Each rotor of our 0.8 kg drone needs a bumper on its outer side, so 400 a year. Datum: the motor axis at floor level, with x outward along the arm and z up.

The propeller is 152 mm in diameter, with its tips at about z 116. The bumper plugs into two sockets at 45 degrees either side of x. Each is a slot 7.3 mm wide, open at the top and outward, with its floor at z 94, running from 17.35 to 23.5 mm from the axis. Its first 3.3 mm is open right through that floor, whose underside is at z 90.5. A 2.4 mm hole crosses the slot 20.6 mm out at z 98.5.

It must protect the blades from a wall on either outer side of the craft and from a post at the corner, at 0.5 m/s. Allow 25 N from a wall; a post meets one bumper with the whole craft behind it. Stay within 105 mm of the axis and below z 140. Every gram costs flight time.

The blades must not be touched while the bumper gives, so the rail runs at 84 mm radius, 8 mm outside the tips. It spans 112 degrees, which covers both outer sides of the craft and the corner between. A full ring would weigh more than the flight time allows.

The rail is 2.6 mm thick and 10.5 mm high, with a 2 mm flange on top from 79.5 to 89 mm radius, well above the blades. At its middle, taken as a straight beam of 119 mm, 25 N gives 25 x 119 / 4 = 744 N mm, about 20 MPa. I estimate 4 mm of give. A post hit of 0.1 J on one guard then means 35 N, 5.7 mm and 29 MPa, to be tested.

Two struts, 7 mm wide and 9 mm high, run under the propeller. A tenon through each socket's floor stops them pulling out, and a cross screw holds them down. Sintered PA12 is tough and needs no mould. Rim down, struts and rail lie in the layers.

CAD program (CadQuery, mm):

```python
"""Guard. About the motor axis, with x outward along the arm."""

import cadquery as cq

LEAD_IN = 0.4
SOCKET_Z = 90.5
GUARD_SCREW_R = 20.6
HEEL_L = 3
STRUT_W, STRUT_ROOT, STRUT_UNDER, STRUT_TOP, STRUT_KNEE, STRUT_RISE = 7, 17.5, 94, 103, 45, 4.5
GUARD_SCREW_Z = (STRUT_UNDER + STRUT_TOP) / 2
RAIL_R, RAIL_T, RAIL_UNDER, RAIL_TOP, RAIL_SPAN = 84, 2.6, 116, 126.5, 112
POST_R, POST_W, POST_T, RIM_R, RIM_T = 82, 6.2, 5.4, 89, 2
RIM_INSIDE = 79.5                               # the rim's inner flange, above the blades
M2_FREE = 2.4


def is_long_edge(e):
    c = e.Center()
    return (abs(c.y) > 1 and STRUT_ROOT + 1 < c.x and c.z < RAIL_TOP - 1.5
            and not (abs(c.x - STRUT_KNEE) < 0.01 and e.Length() > STRUT_W))


outer, knee = POST_R + POST_W, STRUT_TOP + STRUT_RISE / 2
side = cq.Sketch().polygon(
    [(STRUT_ROOT, STRUT_UNDER), (STRUT_KNEE, STRUT_UNDER), (outer, STRUT_UNDER + STRUT_RISE), (outer, RAIL_TOP - 1.2), (RAIL_R + 0.2, RAIL_TOP - 1.2),
     (RAIL_R + 0.2, RAIL_UNDER + 4), (POST_R, RAIL_UNDER - 4), (POST_R, knee), (STRUT_KNEE, STRUT_TOP), (STRUT_ROOT, STRUT_TOP), (STRUT_ROOT, STRUT_UNDER)])
for x, z, radius in ((outer, STRUT_UNDER + STRUT_RISE, 10), (POST_R, knee, 4), (POST_R, RAIL_UNDER - 4, 10), (STRUT_KNEE, STRUT_UNDER, 200), (STRUT_KNEE, STRUT_TOP, 200)):
    side = side.vertices(cq.selectors.NearestToPointSelector((x, z, 0))).fillet(radius).reset()

plan = (                                        # it tapers from the socket to the post, in plan
    cq.Workplane("XY", origin=(0, 0, SOCKET_Z))
    .polyline([(0, -STRUT_W / 2), (STRUT_KNEE, -STRUT_W / 2), (RIM_R, -POST_T / 2),
               (RIM_R, POST_T / 2), (STRUT_KNEE, STRUT_W / 2), (0, STRUT_W / 2)])
    .close()
    .extrude(RAIL_TOP - SOCKET_Z)
)
strut = (
    cq.Workplane("XZ", origin=(0, STRUT_W, 0))
    .placeSketch(side)
    .extrude(2 * STRUT_W)
    .intersect(plan)
)
strut = strut.edges().filter(is_long_edge).chamfer(0.6)

tenon = (
    cq.Workplane("XY", origin=(STRUT_ROOT, 0, SOCKET_Z))
    .box(HEEL_L, STRUT_W, STRUT_UNDER + 1 - SOCKET_Z, centered=(False, True, False))
    .faces("<Z").edges().chamfer(LEAD_IN)
)
screw = (
    cq.Workplane("XZ", origin=(GUARD_SCREW_R, STRUT_W, GUARD_SCREW_Z))
    .circle(M2_FREE / 2)
    .extrude(2 * STRUT_W)
)
strut = strut.union(tenon).cut(screw)

rail = (
    cq.Sketch()
    .polygon([(RAIL_R, RAIL_UNDER), (RAIL_R + RAIL_T, RAIL_UNDER), (RAIL_R + RAIL_T, RAIL_TOP - RIM_T - 1), (RIM_R, RAIL_TOP - RIM_T - 0.4), (RIM_R, RAIL_TOP - 0.9),
              (RAIL_R + 1, RAIL_TOP), (RIM_INSIDE, RAIL_TOP), (RIM_INSIDE, RAIL_TOP - RIM_T), (RAIL_R, RAIL_TOP - RIM_T - 1.5), (RAIL_R, RAIL_UNDER)])
    .vertices(cq.selectors.NearestToPointSelector((RAIL_R + RAIL_T, RAIL_TOP - RIM_T - 1, 0)))
    .fillet(1)
    .reset()
)
guard = (
    cq.Workplane("XZ")
    .placeSketch(rail)
    .revolve(RAIL_SPAN, (0, 0, 0), (0, 1, 0))
    .rotate((0, 0, 0), (0, 0, 1), -RAIL_SPAN / 2)
)
for turn in (-45, 45):
    guard = guard.union(strut.rotate((0, 0, 0), (0, 0, 1), turn))

result = guard
```
